This is the left skin of a tilting engine hood, 300 a year, measured here from its rear edge, the ground and the machine's middle. It meets the top skin along a seam 797 mm high at the rear, falling 1 in 8 forward, and 247 mm out at the rear, 226 after 406 mm and 197 after 704; the nose skin joins it 924 mm ahead at 316 mm height, on a plane leaning back 0.235 per millimetre of height. Belts must be reachable from a 122 mm pulley, 389 ahead and 461 high, up toward the rear; a vent with corners (654, 570), (796, 542), (864, 385), (762, 393) and a lamp with corners (818, 546), (864, 533), (894, 411), (872, 415) are bonded on, and branches and hands knock it.

The skin curves in plan and in height, so bending alone can't form it. It is drawn from 1.2 mm DC01, a soft steel that draws and welds well. At 300 a year the blank is laser-cut, which saves a blanking die; after drawing it is trimmed and pierced.

The lower edge leaves the belts open. It falls from about 596 mm high at the rear to 482 at 526 mm ahead, then drops to the foot at 316, with a 25 mm radius at the turn. This skin can't keep a hand out of the running belts: the opening is 674 mm long and up to 280 high. A guard that closes it is asked of the frame's designer, and the machine isn't run without it: perforated sheet with round holes of 6 mm at most, screwed to the frame so that it stays on when the hood tilts and comes off only with a tool. ISO 13857 asks for 5 mm between such holes and the danger, so the guard stands at least 255 mm from the middle at the pulley, whose face is at 250, and 265 at the belt keeper, whose bolt head is at 262. It leaves a gap of 4 mm at most along this edge, which lifts away from it as the hood tilts. The belts' upper run lies level with this edge or up to 12 mm above it, so with the hood up a hand can still reach them over the guard; the engine is stopped before the hood is unlatched. It also runs on behind the hood and encloses the clutch, which reaches 473 mm behind the rear edge and 300 from the middle; if it ended with this skin, a hand could reach the belts from there. A bevel runs along this edge and a shallow facetted recess lies above it; both break up the large face. Their creases bend the sheet by up to about 44 degrees, and a sharp edge in the die could tear it there. The drawing therefore calls for 3 mm inside on every crease, and punch and die are cut with that radius. The program keeps the creases as the sharp lines on which the radii are laid, because the recess fades out into the skin, where no radius can be rolled in; there the toolmaker blends the die's face. The rounding moves the skin little: with 3 + 1.2 = 4.2 mm outside, by 4.2 x (1/cos 22° - 1) = 0.3 mm at most.

The vent's window is 9 mm smaller all round than the vent, and the lamp's 5 mm smaller, which leaves a land for the adhesive. The top and front edges are plain, for the welds to the neighbouring skins.

The part in build123d (millimetres):

```python
"""Hood side left. x points to the machine's right from its middle, y forward with the hood's rear edge at y = 524, z up from the ground."""

from functools import cache
from math import acos, atan2, cos, degrees, radians, sin, tan
from build123d import *

def polar(r, angle, centre=(0, 0)):
    return (centre[0] + r * cos(radians(angle)), centre[1] + r * sin(radians(angle)))


def bearing_to(a, b):
    return degrees(atan2(b[1] - a[1], b[0] - a[0]))


def both_sides(half):
    """A symmetric outline from the corners of its right half."""
    return [*half, *((-c[0], *c[1:]) for c in half[::-1] if c[0])]


def beside(corners, by):
    """The open run of corners moved to its left."""
    ways = [bearing_to(a[:2], b[:2]) for a, b in zip(corners, corners[1:])]
    out = []
    for c, come, go in zip(corners, ways[:1] + ways, ways + ways[-1:]):
        bend = (go - come + 180) % 360 - 180
        out.append((*polar(by / cos(radians(bend / 2)), come + bend / 2 + 90, c[:2]), c[2] - by * (1 if bend > 0 else -1) if len(c) > 2 and c[2] else 0))
    return out


def shrunk(corners, by):
    """A closed outline moved inward."""
    hand = 1 if sum(a[0] * b[1] - a[1] * b[0] for a, b in zip(corners, corners[1:] + corners[:1])) > 0 else -1
    return [(u, v, r and max(r, 3)) for u, v, r in beside([corners[-1], *corners, corners[0]], by * hand)[1:-1]]


RAIL_Y = (90, 1200)
SKIN = 1.2
HOOD_REAR = 524
HOOD_FOOT = 316
NOSE_SEAM = Plane((0, 1448, HOOD_FOOT), z_dir=(0, 1, 0.235))
HOOD_ROWS = [(HOOD_FOOT, 0, 270, 262, 243, (208, 1468), 1534), (440, 0.02, 278, 266, 243, (200, 1468), 1550), (580, 0.05, 278, 266, 239, (186, 1452), 1550),
             (700, 0.088, 270, 254, 224, (170, 1424), 1526), (797, 0.125, 247, 226, 197, (152, 1397), 1490)]
SILL_ROWS = [(HOOD_FOOT - 5, 290, 280, 242, (197, 1461), 1537), (356, 295, 285, 252, (209, 1471), 1552)]
SKIRT_BEVEL_Y, SKIRT_BEVEL_TURN = 830, 4
SKIRT = [(500, 598), (560, 592), (660, 578), (880, 528), (1050, 482, 25), (1125, 385), (1198, 315), (1198, 280), (500, 280)]
SCOOP = [((254, 960, 648), (-1, -0.05, -0.17)), ((254, 965, 648), (-0.8, -0.2, -1)), ((254, 965, 648), (-0.8, 0.25, -1)), ((256, 690, 705), (-1.2, -0.8, -0.7)),
         ((238, 1080, 690), (-1, 0.25, -0.2)), ((0, 0, 850), (0, 0, 1)), ((340, 0, 0), (1, 0, 0))]
VENT = [(1178, 570, 8), (1320, 542, 10), (1388, 385, 8), (1286, 393, 10)]
MARKER = [(1342, 546, 4), (1388, 533, 4), (1418, 411, 4), (1396, 415, 4)]
CUT = Mode.SUBTRACT


def line_of(corners, close=False):
    """A wire through corners (u, v) or (u, v, radius)."""
    points, edges, ends = [Vector(*c[:2]) for c in corners], [], []
    for k, (c, p) in enumerate(zip(corners, points)):
        if len(c) < 3 or not c[2]:
            ends.append((p, p))
            continue
        a, b = (points[k - 1] - p).normalized(), (points[(k + 1) % len(points)] - p).normalized()
        half = acos(a.dot(b)) / 2
        ends.append((p + a * (c[2] / tan(half)), p + b * (c[2] / tan(half))))
        edges.append(Edge.make_three_point_arc(ends[-1][0], p + (a + b).normalized() * (c[2] / sin(half) - c[2]), ends[-1][1]))
    edges += [Edge.make_line(a[1], b[0]) for a, b in zip(ends, ends[1:] + ends[:close]) if (a[1] - b[0]).length > 1e-6]
    return Wire(edges)


def shape(corners, plane=Plane.XY):
    """A sketch with those corners, facing the way the plane does."""
    face = Face(line_of(corners, True))
    return plane * (face if face.normal_at().Z > 0 else -face)


def prism(corners, z0, z1, plane=Plane.XY, mode=Mode.ADD):
    return extrude(shape(corners, plane.offset(z0)), z1 - z0, mode=mode)


def facetted(facets, inset=0.0, radius=0.0):
    """The convex body behind facets (point, outward direction); its edges are rounded only if a radius is given."""
    body = Solid.make_box(4000, 4000, 4000, Plane((-2000, -2000, -2000)))
    for point, way in facets:
        body = body.split(Plane(point, z_dir=way).offset(-inset), Keep.BOTTOM)
    return body.fillet(radius - inset, body.edges()) if radius else body


def contour(plane, tail, rear, middle, shoulder, corner, tip, inset):
    """A closed contour of the hood in plan; what lies behind the hood's rear edge is trimmed off."""
    run = corner[1] - tail
    half = [(0, tail + inset), (0.75 * rear - inset, tail + 0.07 * run), (rear - inset, tail + 0.3 * run), (middle - inset, tail + 0.64 * run),
            (shoulder - inset, tail + 0.87 * run), (corner[0] - 0.8 * inset, corner[1] - 0.6 * inset), (0.55 * corner[0], tip - 0.22 * (tip - corner[1]) - inset), (0, tip - inset)]
    points = [plane.from_local_coords((x, (y - HOOD_REAR) / plane.z_dir.Z)) for x, y in both_sides(half)]
    steps = [220, 330, 450, 310, 170, 95, 100]
    marks = [sum((steps + steps[::-1])[:k]) for k in range(len(points) + 1)]
    return Wire([Edge.make_spline(points, periodic=True, parameters=marks)])


@cache
def hood_body(inset=0.0):
    return Solid.make_loft([contour(Plane((0, HOOD_REAR, z), x_dir=(1, 0, 0), z_dir=(0, slope, 1)), 100, *row, inset) for z, slope, *row in HOOD_ROWS])


@cache
def nose_body(inset=0.0):
    (foot, *_), (crease, *_) = SILL_ROWS
    sill = Solid.make_loft([contour(Plane((0, HOOD_REAR, z)), 100, *row, inset) for z, *row in SILL_ROWS], True)
    return hood_body(inset) - (Solid.make_box(700, 400, crease - foot - 2, Plane((-350, RAIL_Y[1], foot + 1))) - sill)


@cache
def side_body(inset=0.0):
    """The right side with its scoop, and the bevel round the belt opening. Their creases are drawn sharp; punch and die give them 3 mm inside."""
    edge = [c[:2] for c in SKIRT[:1] + SKIRT[2:5] + SKIRT[6:7]]
    edge[-1] = polar(80, bearing_to(edge[-2], edge[-1]), edge[-1])
    rims = [line_of([*beside(edge, wide + 0.2 * inset), (1200, 150), (480, 150)], True) for wide in (-45, 90)]
    bevel = Solid.make_loft([Pos(x - inset, 0, 0) * (Plane.YZ * rim) for x, rim in zip((248, 296), rims)], True)
    return nose_body(inset).split(Plane.YZ.offset(100)) - facetted(SCOOP, -inset) - bevel.rotate(Axis((264, SKIRT_BEVEL_Y, 0), (0, 0, 1)), SKIRT_BEVEL_TURN)


FRONT = Plane((0, 0, 0), x_dir=(-1, 0, 0), z_dir=(0, 1, 0))
SIDE_WINDOWS = [shrunk(VENT, 9), shrunk(MARKER, 5)]


@cache
def make_hood_side_right():
    with BuildPart() as panel:
        add(side_body())
        add(side_body(SKIN), mode=CUT)
        split(bisect_by=FRONT.offset(HOOD_REAR))
        split(bisect_by=NOSE_SEAM, keep=Keep.BOTTOM)
        for opening in (SKIRT, *SIDE_WINDOWS):
            prism(opening, 100, 320, Plane.YZ, CUT)
    return panel.part


with BuildPart() as panel:
    mirror(make_hood_side_right(), Plane.YZ)

result = panel.part
```
